- Carries the laminated steel core of a control transformer on an upright cabinet plate, for life.
- Cabinet plate: four M6 screws, 122 mm apart across and 108 mm apart up and down, centred under the core. The holes may be drilled a few millimetres off in the 108 direction.
- Core: flat underside, 150 mm across and 66 mm in the 108 direction, with a 1.5 mm chamfer along each 66 mm edge. Only its two 66 mm long ends are free for joining.
- Load: 10.25 kg, centre of mass 62 mm above the core's underside.
- Room on the plate: 170 x 145 mm.
- The welded core is varnished and baked with its coil, before the terminals go on; indoor air afterwards.
- 6,000 a year.

The core never comes off again, so I weld it. That calls for bare DC01 strip, stamped 2 mm thick, with varnish as its only protection.

The seat is 141 mm wide against the core's 150. This leaves 4.5 mm of core overhanging at each end. Inside the core's chamfer 3 mm of that is flat, where a 2 mm fillet weld fits underneath. Raising the seat's top to 6.5 mm keeps those beads off the plate. Flanges in front and behind come down to the plate at 40° and reach 150 x 129 mm overall.

The slots are 7.5 x 15 mm, which gives an M6 screw 4.5 mm either way along the 108 mm pitch.

With the centre of mass 68.5 mm off the plate, the upper pair of screws holds 101 x 68.5 / 108 = 64 N. Each takes 32 N, 21 mm from the core's edge, on the 38 mm of sheet outside a cut-out: 672 / 25.5 = 26 MPa on average. It is higher near the ends of the welds, but mild steel has ample reserve. Four cut-outs of 12.5 x 15 mm run through the bends.

The part in CadQuery (millimetres):

```python
"""Foot, drawn lying down: the cabinet plate is at z = 0, and its up-and-down direction (108 mm pitch) runs along y."""

from math import radians, tan
import cadquery as cq

FOOT_T, FOOT_BEND_R, FOOT_CORNER_R = 2, 2, 3
FOOT_W, FOOT_D = 150, 129
SEAT_W, SEAT_D, SEAT_Z, RAMP_ANGLE = 141, 67, 6.5, 40
FLANGE_Y = 43  # where the flanges reach their full width
CUTOUT_X, CUTOUT_W = 26, 12.5
CUTOUT_Y = 28  # inner end
SLOT_L, SLOT_W, SLOT_PITCH = 15, 7.5, (122, 108)
RAMP_RUN = (SEAT_Z - FOOT_T) / tan(radians(RAMP_ANGLE))
BEND_SHIFT = FOOT_T / 2 * tan(radians(RAMP_ANGLE / 2))  # from the middle line's corner to the skin's
FOOT_HALF = [
    (SEAT_D / 2 + BEND_SHIFT, SEAT_Z),
    (SEAT_D / 2 + RAMP_RUN + BEND_SHIFT, FOOT_T),
    (FOOT_D / 2, FOOT_T),
    (FOOT_D / 2, 0),
    (SEAT_D / 2 + RAMP_RUN - BEND_SHIFT, 0),
    (SEAT_D / 2 - BEND_SHIFT, SEAT_Z - FOOT_T),
]
FOOT_LINE = FOOT_HALF + [(-y, z) for y, z in reversed(FOOT_HALF)]


def is_bend(edge, outside):
    """Whether an edge along the strip's width is an outside (or inside) bend corner."""
    center = edge.Center()
    return abs(center.y) < FOOT_D / 2 - 1 and (abs(center.z - SEAT_Z / 2) > FOOT_T) == outside


# bent strip
strip = (
    cq.Workplane("YZ")
    .polyline(FOOT_LINE)
    .close()
    .extrude(FOOT_W / 2, both=True)
    .edges("|X")
    .filter(lambda e: is_bend(e, True))
    .fillet(FOOT_BEND_R + FOOT_T)
    .edges("|X")
    .filter(lambda e: is_bend(e, False))
    .fillet(FOOT_BEND_R)
)

# plan outline, narrower between the flanges
notches = (
    cq.Workplane()
    .rarray((FOOT_W + SEAT_W) / 2, 1, 2, 1)
    .rect((FOOT_W - SEAT_W) / 2, 2 * FLANGE_Y)
    .extrude(SEAT_Z)
)
plan = (
    cq.Workplane()
    .rect(FOOT_W, FOOT_D)
    .extrude(SEAT_Z)
    .cut(notches)
    .edges("|Z")
    .filter(lambda e: abs(e.Center().y) > FLANGE_Y + 1)
    .fillet(FOOT_CORNER_R)
    .edges("|Z")
    .filter(lambda e: abs(e.Center().y) < FLANGE_Y + 1)
    .fillet(FOOT_T / 2)
)

cutouts = (
    cq.Workplane()
    .rarray(2 * CUTOUT_X, FLANGE_Y + CUTOUT_Y, 2, 2)
    .rect(CUTOUT_W, FLANGE_Y - CUTOUT_Y)
    .extrude(SEAT_Z)
    .edges("|Z")
    .fillet(FOOT_T / 2)
)
slots = (
    cq.Workplane()
    .rarray(*SLOT_PITCH, 2, 2)
    .slot2D(SLOT_L, SLOT_W, 90)
    .extrude(SEAT_Z)
)

result = strip.intersect(plan.cut(cutouts).cut(slots))
```
